- The part spaces the 56 balls of a large, slow ring bearing.
- Datum: the plane of the ball centres, on a 154 mm circle. Balls are 6 mm.
- Radial room: between Ø152 (inner races) and Ø156 (outer ring), both hardened steel.
- Height: a turning shoulder 5 mm below the datum, a flange 8 mm above it.
- At assembly the part already stands in the outer ring; the balls are pushed through it from the inside, and grease holds them until the inner races follow.
- It turns at up to 45°/s, half the table's speed, and carries no outside load.
- Greased, 15 to 40 °C.
- 200 bearings a year.

With only 2 mm between the rings the cage has to be thin: a bronze strip 1 mm thick, rolled to a mean diameter of 154 mm. That leaves 0.5 mm to the steel on each side. Bronze runs well on steel balls with a little grease.

The strip is cut flat by laser, pockets included, and then rolled, so no tool is needed for 200 a year. The ring stays open with a 0.4 mm seam. I place the seam midway between two pockets, where the web is widest.

Pockets are 6.2 mm, so a ball passes through from the inside and the cage then rides on the balls with 0.1 mm all round. The balls stand π × 154 / 56 = 8.64 mm apart, which leaves webs of 2.4 mm. A height of 9 mm keeps 1.4 mm of strip above and below each pocket and stays 0.5 mm above the shoulder.

CAD program (FreeCAD, mm):

```python
"""Cage."""

import FreeCAD as App
import Part
from FreeCAD import Vector

BALL_D = 6
BALLS = 56
BALL_CIRCLE_D = 154
CAGE_T, CAGE_H, CAGE_POCKET_D, CAGE_SEAM = 1, 9, 6.2, 0.4
BALL_ANGLES = [(k + 0.5) * 360 / BALLS for k in range(BALLS)]

# A strip with a pocket for each ball, rolled to an open ring
cage = Part.makeCylinder((BALL_CIRCLE_D + CAGE_T) / 2, CAGE_H, Vector(0, 0, -CAGE_H / 2))
cage = cage.cut(Part.makeCylinder((BALL_CIRCLE_D - CAGE_T) / 2, CAGE_H,
                                  Vector(0, 0, CAGE_H / 2), Vector(0, 0, -1)))
pocket = Part.makeCylinder(CAGE_POCKET_D / 2, BALL_D,
                           Vector((BALL_CIRCLE_D - BALL_D) / 2, 0, 0), Vector(1, 0, 0))
cage = cage.cut([pocket.rotated(Vector(0, 0, 0), Vector(0, 0, 1), a) for a in BALL_ANGLES])
seam = Part.makeBox(BALL_D, CAGE_SEAM, CAGE_H,
                    Vector((BALL_CIRCLE_D - BALL_D) / 2, -CAGE_SEAM / 2, -CAGE_H / 2))
cage = cage.cut(seam)

result = cage
Part.show(result)
```
